- Fixed half of the magnet that trips a breaker pole at once at 1000 A, give or take 20%. The pole's current passes through it once, in a flat strap.
- Datum: midway between two rivets, on the strap's load-side face.
- Strap: upright, 12 wide and 2.5 thick, with 2 mm rivets at ±2.3. Its flat ends 6.2 above the datum, where it bends towards the load side. A bimetal, 11 wide and 1 thick, lies on its other face.
- Armature: hinged 15.2 beyond the datum face and 11.7 up. Its plate is 18 wide, 7 to 18.2 below the hinge, with its near face 6.5 from the hinge line. It swings 10° inwards to a stop and must fall back afterwards.
- Armature spring: 5.2 N at 7 mm from the hinge.
- Room: 21 wide, 4 on the load side, 10.8 below the datum.
- 300,000 a year, in warm air beside the strap.

One pass of the current is all the magnet gets, so the iron must lead its field round the strap and into the armature with little loss. Low-carbon steel does that. I bend it from 2 mm sheet into a U in a progressive die and zinc plate it. The legs are 14 apart inside, 1 clear of the strap on each side.

The pole faces are 11.2 long and slope 10°. They lie parallel to the armature when it is pulled in, and 0.15 of air remains, so leftover magnetism does not hold it.

The back is 16 high, more than the faces, because it also carries the field that leaks from leg to leg. Even at a rivet hole it has (16 - 2.1) x 2 = 28 mm², against 22 at a face. Its top stops 6 above the rivets, just short of the strap's bend.

The spring holds 5.2 x 7 = 36 N mm. I estimate 46 from the magnet at 1000 A, which is to be tested.

CAD program (CadQuery, mm):

```python
"""Magnet core.

The brief's datum lies at (0, 23.5, 15.25). Y runs from the load side towards the armature, Z up.
"""

import math

import cadquery as cq

PLAY = 0.1


def turn(point, angle):
    x, y = point
    c, s = math.cos(math.radians(angle)), math.sin(math.radians(angle))
    return cq.Vector(x * c - y * s, x * s + y * c)


LENGTH = 130
SIDES = (-1, 1)
SEAM = 45
POLE_W = 21
POLE_Y = (38.7, 110.5)
HEATER_Y = 23.5
STRAP_RIVET, HEATER_RIVETS = 2, [(s * 2.3, 15.25) for s in SIDES]
IRON_T, IRON_R, CORE_X, CORE_HEEL, POLE_FACE, RESIDUAL_GAP = 2, 1, 8, cq.Vector(25.5, 5.3), (-18.2, -7), 0.15
ARMATURE = cq.Vector(POLE_Y[0], 27)
ARMATURE_SWING = -10
ARMATURE_T = 1.5
ARMATURE_BACK = -5

# The bent strip: a U, open towards the armature
outer, inner = CORE_X + IRON_T / 2, CORE_X - IRON_T / 2
strip = (
    cq.Workplane("XY")
    .polyline([
        (-outer, ARMATURE.x),
        (-outer, HEATER_Y - IRON_T),
        (outer, HEATER_Y - IRON_T),
        (outer, ARMATURE.x),
        (inner, ARMATURE.x),
        (inner, HEATER_Y),
        (-inner, HEATER_Y),
        (-inner, ARMATURE.x),
    ])
    .close()
    .extrude(SEAM)
)
strip = strip.edges("|Z").edges(">>Y[1]").fillet(IRON_R)
strip = strip.edges("|Z").edges("<Y").fillet(IRON_R + IRON_T)

# The side view, with pole faces parallel to the swung armature
low, high = (ARMATURE + turn((ARMATURE_BACK - ARMATURE_T - RESIDUAL_GAP, z), ARMATURE_SWING) for z in POLE_FACE)
side = (
    cq.Workplane("YZ")
    .polyline([
        (20, CORE_HEEL.y),
        (CORE_HEEL.x, CORE_HEEL.y),
        (low.x, low.y),
        (high.x, high.y),
        (20, high.y),
    ])
    .close()
    .extrude(POLE_W, both=True)
    .edges("|X")
    .fillet(0.6)
)

rivets = cq.Workplane("XZ").pushPoints(HEATER_RIVETS).circle((STRAP_RIVET + PLAY) / 2).extrude(-LENGTH)

core = strip.intersect(side).cut(rivets)

result = core
```
